- Closes the open deck on the supply base of a pneumatic valve terminal, between an electronics module and the exhaust trough, so that dirt does not collect there.
- Datum: x from the base's left face, z from its underside, y rearward, with the base's front face at y 3 and its rear at y 107.
- Deck: flat at z 42, 2.5 mm thick at two 3.3 mm screw holes at x 9, y 22 and 60, reached only from below. At the front, y 3 to 8.5, it steps up to z 43.5.
- Left: a module cover at x 0 with its top at z 53.3 as far back as y 82; the tops should be level there.
- Right: the trough's wall at x 18, with a 1.2 mm radius at its root.
- Load: a thumb that misses a valve's hand override, 30 N. No air pressure.
- Splashed, −5 to 50 °C.
- 20,000 a year.

This is a long, shallow lid with no pressure under it, so it is a plain shell injection moulded in PA6-GF30, which is stiff and holds tapping screws.

The top and side walls are all 2 mm, so the shell cools evenly. Outside and inside both have 1° of draft, which keeps the side walls even over their height.

The screws can only come from below. Two 6 mm posts therefore hang from the top and stand on the deck, each with a 2.4 mm hole, 8.5 mm deep. A 2.9 × 9.5 mm tapping screw passes 2.5 mm of deck and bites 7 mm into the post. The screws pull the posts against the deck and do not bend the top.

The lower right edge is cut back over 1.2 mm of height. Without that, it would ride up on the radius at the root of the trough's wall and the cover would not sit flat.

A small hollow tab reaches forward over the raised front of the deck.

CAD program (FreeCAD, mm):

```python
"""Interface cover."""

import math

import FreeCAD as App
import Part
from FreeCAD import Vector

DRAFT = 0.5
DEPTH = 107
INSIDE_R = 1.2
CORNER_R = 1.6
COVER_TOP = 53.3
FRONT, DECK, LEDGE = 3, 42, 43.5
TROUGH_X = 18
TROUGH_Y = 9.5
INTERFACE_SCREWS = [(9, 22), (9, 60)]


def rect(u0, u1, v0, v1, z, r=0):
    if not r:
        return Part.makePolygon([Vector(u0, v0, z), Vector(u1, v0, z), Vector(u1, v1, z), Vector(u0, v1, z), Vector(u0, v0, z)])

    def corner(u, v, start):
        circle = Part.Circle(Vector(u, v, z), Vector(0, 0, 1), r)
        return Part.ArcOfCircle(circle, math.radians(start), math.radians(start + 90)).toShape()

    return Part.Wire([
        Part.LineSegment(Vector(u0 + r, v0, z), Vector(u1 - r, v0, z)).toShape(),
        corner(u1 - r, v0 + r, 270),
        Part.LineSegment(Vector(u1, v0 + r, z), Vector(u1, v1 - r, z)).toShape(),
        corner(u1 - r, v1 - r, 0),
        Part.LineSegment(Vector(u1 - r, v1, z), Vector(u0 + r, v1, z)).toShape(),
        corner(u0 + r, v1 - r, 90),
        Part.LineSegment(Vector(u0, v1 - r, z), Vector(u0, v0 + r, z)).toShape(),
        corner(u0 + r, v0 + r, 180),
    ])


def prism(a, b, u0, u1, v0, v1, corner_r=0, draft=DRAFT, r=0):
    """A rectangle extruded up from a to b, narrowing by the draft, with the edges at b rounded by r."""
    inset = (b - a) * math.tan(math.radians(draft))
    mouth = rect(u0, u1, v0, v1, a, corner_r)
    end = rect(u0 + inset, u1 - inset, v0 + inset, v1 - inset, b, corner_r - inset if corner_r else 0)
    solid = Part.makeLoft([mouth, end], True, True)
    if r:
        solid = solid.makeFillet(r, [e for e in solid.Edges if e.CenterOfMass.z > b - 0.01])
    return solid


def discs(a, b, d, centres, draft=DRAFT):
    """Round prisms from a to b, narrowing by the draft."""
    height = abs(b - a)
    way = Vector(0, 0, 1 if b > a else -1)
    end_r = d / 2 - height * math.tan(math.radians(draft))
    return [Part.makeCone(d / 2, end_r, height, Vector(x, y, a), way) for x, y in centres]


cover = prism(DECK, COVER_TOP, 0.2, TROUGH_X - 0.1, TROUGH_Y, DEPTH, 1, draft=1, r=0.5)
cover = cover.fuse(prism(LEDGE, 47.5, 0.3, 6.3, FRONT + 0.2, TROUGH_Y + 1.5, 1, draft=1)).removeSplitter()
cover = cover.cut(prism(DECK, COVER_TOP - 2, 2.2, TROUGH_X - 2.1, TROUGH_Y + 2, DEPTH - 2, CORNER_R, draft=1, r=INSIDE_R))
cover = cover.cut(prism(DECK, DECK + INSIDE_R, TROUGH_X - INSIDE_R, TROUGH_X + 1, TROUGH_Y - 1, DEPTH + 1, draft=3))  # clears the root of the trough's wall
cover = cover.cut(prism(LEDGE, 45.8, 2, 4.6, 5, TROUGH_Y - 0.5, 0.5, draft=1))
cover = cover.multiFuse(discs(COVER_TOP - 2, DECK, 6, INTERFACE_SCREWS, draft=1)).removeSplitter()
for hole in discs(DECK, DECK + 8.5, 2.4, INTERFACE_SCREWS):
    cover = cover.cut(hole)

result = cover.removeSplitter()
Part.show(result)
```
